Between the robot's flange and its sanding head we need a spacer that also houses a rotary union.

Datum: flange face z = 0, axis of the flange.

- Flange, ISO 9409-1-80-6-M8: 50 mm bore, six M8 threads on an 80 mm circle, 8 mm pin at (0, 40).
- Head: back plate on z = 50 with a 62 mm register. Its four M8 screws come from the front at (±58, ±18); 8 mm pin at (0, 58). The head must come off by these four alone.
- Union: 38 mm body passing back through the middle, 42 mm spigot, flange seated at z = 54, three M4 on a 52 mm circle, first at 90°.

Peak loads are 96 Nm bending and 50 Nm twisting. Its mass counts against a 20 kg payload. Dusty. 400 a year.

Every face here is round and shares one axis, so this is a turned part, then drilled, tapped and reamed. In 6061 it weighs about 1.1 kg; in steel it would be about 3 kg, off the payload. It is anodised with the fits masked.

The body is 100 mm across, like the flange's bolt area. A spigot of 49.92 mm, 5 mm long, centres it in the flange. The six M8 heads are sunk 3 mm below the front face, so the head's plate covers them. At 96 Nm the most loaded of them gets 4 × 96 / (6 × 0.08) = 800 N, which is little for an M8.

The head's screws lie outside the body, so the front carries a rim 140 mm across and 12 mm thick, tapped right through.

In front, a 61.92 mm spigot, 4 mm high, centres the head. Its end face is the union's seat at z = 54. The 42 mm bore guides the union's spigot and clears its body by 2 mm.

The part in build123d (millimetres):

```python
"""Tool adapter."""

import math
from typing import NamedTuple
from build123d import *

WAYS = {"+X": (1, 0, 0), "-X": (-1, 0, 0), "+Y": (0, 1, 0), "-Y": (0, -1, 0), "+Z": (0, 0, 1), "-Z": (0, 0, -1)}
PITCH = {3: 0.5, 4: 0.7, 5: 0.8, 6: 1, 8: 1.25, 10: 1.5, 12: 1.75, 16: 2}  # ISO 261 coarse
CLEARANCE = {3: 3.4, 4: 4.5, 5: 5.5, 6: 6.6, 8: 9, 10: 11, 12: 13.5}  # ISO 273 medium
COUNTERBORE = {4: 8, 5: 10, 6: 11, 8: 15, 10: 18, 12: 20}  # DIN 974


def sign(way):
    return 1 if way[0] == "+" else -1


def spot(way, level, at=(0, 0)):
    place = list(at[:2])
    place.insert("XYZ".index(way[1]), level)
    return Vector(*place)


def face(way, level, at=(0, 0)):
    return Plane(spot(way, level, at), (0, 1, 0) if way[1] == "X" else (1, 0, 0), WAYS[way])


def on(way, level, at=(0, 0), turn=0):
    return face(way, level, at).location * Rot(0, 0, turn)


def polar(radius, angle, about=(0, 0)):
    return about[0] + radius * math.cos(math.radians(angle)), about[1] + radius * math.sin(math.radians(angle))


def circle_of(count, d, start=0, about=(0, 0)):
    return [polar(d / 2, start + 360 * k / count, about) for k in range(count)]


def grid(firsts, seconds):
    return [(a, b) for a in firsts for b in seconds]


def moved(points, centre, turn=0):
    return [(*polar(math.hypot(*p[:2]), math.degrees(math.atan2(p[1], p[0])) + turn, centre), *p[2:]) for p in points]


class Holes(NamedTuple):
    """Drilled holes: tapped if they have a pitch, counterbored if they have a sink (diameter, depth)."""
    name: str
    way: str
    level: float
    at: list
    d: float
    depth: float
    through: bool = True
    pitch: float = 0
    sink: tuple = ()
    reamed: bool = False

    @property
    def drill(self):
        return round(self.d - 0.2 if self.reamed else self.d - self.pitch + 0.01, 1)

    @property
    def drilled(self):
        return self.depth if self.through else self.depth + 3 * self.pitch + 1.5 * self.reamed

    def threads(self):
        return [thread(False, self.d, self.pitch, spot(self.way, self.level, p), spot(self.way, self.level - sign(self.way) * self.depth, p)) for p in self.at]


class Seat(NamedTuple):
    """A round pocket from "level" in to "floor"; "cored" is the hole that is there before, "lead" the chamfer of a fit."""
    name: str
    way: str
    level: float
    floor: float
    d: float
    at: tuple = (0, 0)
    cored: float = 0
    lead: float = 0


class Facing(NamedTuple):
    """A flat face at "floor": all within the outline is cleared from "level" down; metal lies only in a band of this width."""
    name: str
    way: str
    level: float
    floor: float
    outline: list
    band: float = 0


class Screws(NamedTuple):
    """A set of ISO 4762 cap screws; "grip" is what lies between their heads and the tapped face."""
    m: int
    length: int
    grip: float
    at: list

    def about(self, centre, turn=0):
        return self._replace(at=moved(self.at, centre, turn))

    def tapped(self, name, way, level, through=0):
        depth = through or math.ceil(self.length - self.grip + 1.6 * PITCH[self.m])
        return Holes(name, way, level, self.at, self.m, depth, bool(through), PITCH[self.m])

    def clear(self, name, way, level, depth=0):
        depth = depth or self.grip
        return Holes(name, way, level, self.at, CLEARANCE[self.m], depth, sink=(COUNTERBORE[self.m], depth - self.grip) if depth > self.grip else ())


class Ring(NamedTuple):
    """A plain ring, such as the rim or the front spigot: bore, outside diameter and width."""
    bore: float
    d: float
    width: float


def thread(male, d, pitch, start, end):
    return {"male": male, "d": d, "pitch": pitch, "from": list(start), "to": list(end)}


def ring_groove(bore, middle, cord):
    """The groove round a pilot whose O-ring is squeezed by a fifth in this bore."""
    return bore - 1.6 * cord, middle - 0.7 * cord, middle + 0.7 * cord


DRAFT = 1.5
WIDE_PLAY = 0.08
LEAD = 0.5  # lead-in chamfer
PASSAGE = 50
FLANGE_D = 100
TOOL_SCREWS = Screws(8, 50, 39, circle_of(6, 80))
TOOL_PIN_AT, TOOL_PIN_D = (0, 40), 8
ADAPTER_LONG, ADAPTER_BORE = 50, 42
ADAPTER_RIM, ADAPTER_SPIGOT = Ring(FLANGE_D, 140, 12), Ring(ADAPTER_BORE, 62, 4)
ADAPTER_TOP = ADAPTER_LONG + ADAPTER_SPIGOT.width
ADAPTER = [(ADAPTER_BORE, -5, 2), (PASSAGE - WIDE_PLAY, -5, LEAD), (PASSAGE - WIDE_PLAY, 0), (FLANGE_D, 0, 1), (FLANGE_D, ADAPTER_LONG - ADAPTER_RIM.width, 3),
           (ADAPTER_RIM.d, ADAPTER_LONG - ADAPTER_RIM.width, 1), (ADAPTER_RIM.d, ADAPTER_LONG, 1), (ADAPTER_SPIGOT.d - WIDE_PLAY, ADAPTER_LONG),
           (ADAPTER_SPIGOT.d - WIDE_PLAY, ADAPTER_TOP, LEAD), (ADAPTER_BORE, ADAPTER_TOP, LEAD)]
BACK_THICK = 14
HEAD_SCREWS, HEAD_PIN_AT = Screws(8, 25, BACK_THICK, grid((-58, 58), (-18, 18))), (0, 58)  # outside the body: the head comes off as one
UNION_SCREWS = Screws(4, 12, 4, circle_of(3, 52, 90))
ADAPTER_CUTS = [
    TOOL_SCREWS.clear("tool screws", "+Z", ADAPTER_LONG, ADAPTER_LONG),
    HEAD_SCREWS.tapped("head screws", "+Z", ADAPTER_LONG, ADAPTER_RIM.width),
    Holes("head pin", "+Z", ADAPTER_LONG, [HEAD_PIN_AT], TOOL_PIN_D, ADAPTER_RIM.width, reamed=True),
    UNION_SCREWS.tapped("union screws", "+Z", ADAPTER_TOP),
    Holes("tool pin", "-Z", 0, [TOOL_PIN_AT], TOOL_PIN_D, 8.5, False, reamed=True),
]
CUT = Mode.SUBTRACT


def chamfered(profile):
    """Corners (diameter, z) of a turned profile; a third figure is a chamfer at that corner."""
    points = []
    for before, here, after in zip(profile[-1:] + profile[:-1], profile, profile[1:] + profile[:1]):
        for other in (before, after) if len(here) > 2 else (here,):
            share = here[2] / math.hypot((other[0] - here[0]) / 2, other[1] - here[1]) if len(here) > 2 else 0
            points.append((here[0] + (other[0] - here[0]) * share, here[1] + (other[1] - here[1]) * share))
    return points


def corners(outline):
    """For each corner (a, b, radius) of an outline: where its arc starts, its middle and its end."""
    for before, here, after in zip(outline[-1:] + outline[:-1], outline, outline[1:] + outline[:1]):
        tip = Vector(here[:2])
        back, on_ = (Vector(before[:2]) - tip).normalized(), (Vector(after[:2]) - tip).normalized()
        half = math.radians(back.get_angle(on_)) / 2
        run = here[2] / math.tan(half)
        yield [(p.X, p.Y) for p in (tip + back * run, tip + (back + on_).normalized() * (here[2] / math.sin(half) - here[2]), tip + on_ * run)]


def rim(way, level, outline):
    arcs = [[spot(way, level, p) for p in corner] for corner in corners(outline)]
    edges = []
    for arc, following in zip(arcs, arcs[1:] + arcs[:1]):
        if (arc[0] - arc[2]).length > 1e-6:
            edges.append(Edge.make_three_point_arc(*arc))
        if (following[0] - arc[2]).length > 1e-6:
            edges.append(Edge.make_line(arc[2], following[0]))
    return Wire(edges)


def revolved(profile, way="+Z", at=(0, 0)):
    section = Wire.make_polygon([spot(way, z, (at[0] + d / 2, at[1])) for d, z in chamfered(profile)])
    return Solid.revolve(Face(section), 360, Axis(spot(way, 0, at), WAYS[way]))


def turned(profile, way="+Z", at=(0, 0), mode=Mode.ADD):
    """A chamfered profile of (diameter, level), revolved."""
    add(revolved(profile, way, at), mode=mode)


def lean(length, angle=DRAFT):
    return abs(length) * math.tan(math.radians(angle))


def hole_profile(holes):
    wide, sunk = holes.sink or (holes.d, 0)
    mouth = [(0, 0), (wide, 0), (wide, -sunk), (holes.d, -sunk)] if sunk else [(0, 0), (holes.d, 0)]
    if holes.through:
        return mouth + [(holes.d, -holes.depth), (0, -holes.depth)]
    step = [(holes.drill, -holes.depth), (holes.drill, -holes.drilled)] if holes.drilled > holes.depth else []
    return mouth + [(holes.d, -holes.depth), *step, (0, -holes.drilled - lean(holes.drill / 2, 20))]


def machine(cuts):
    """Cuts faces, seats and holes into the piece that is being built, one side after the other."""
    for way in dict.fromkeys(cut.way for cut in cuts):
        rooms = []
        for cut in (cut for cut in cuts if cut.way == way):
            if isinstance(cut, Facing):
                rooms.append(Solid.extrude(Face(rim(way, cut.floor, cut.outline)), spot(way, cut.level + sign(way) - cut.floor)))
            elif isinstance(cut, Seat):
                mouth = [(cut.d, cut.level - sign(way) * cut.lead)] if cut.lead else []
                rooms.append(revolved([(0, cut.floor), (cut.d, cut.floor), *mouth, (cut.d + 2 * cut.lead, cut.level), (0, cut.level)], way, cut.at))
            else:
                rooms += [on(way, cut.level, p) * revolved(hole_profile(cut)) for p in cut.at]
        add(rooms, mode=CUT)


def sleeve(ring, start=0, mode=Mode.ADD):
    turned([(ring.bore, start), (ring.d, start), (ring.d, start + ring.width), (ring.bore, start + ring.width)], mode=mode)


def groove(d, start, end):
    sleeve(Ring(d, d + 8, end - start), start, CUT)


profile = ADAPTER
cuts = ADAPTER_CUTS
o_rings = ()

with BuildPart() as piece:
    turned(profile)
    for o_ring in o_rings:
        groove(*ring_groove(*o_ring))
    machine(cuts)

result = piece.part
```
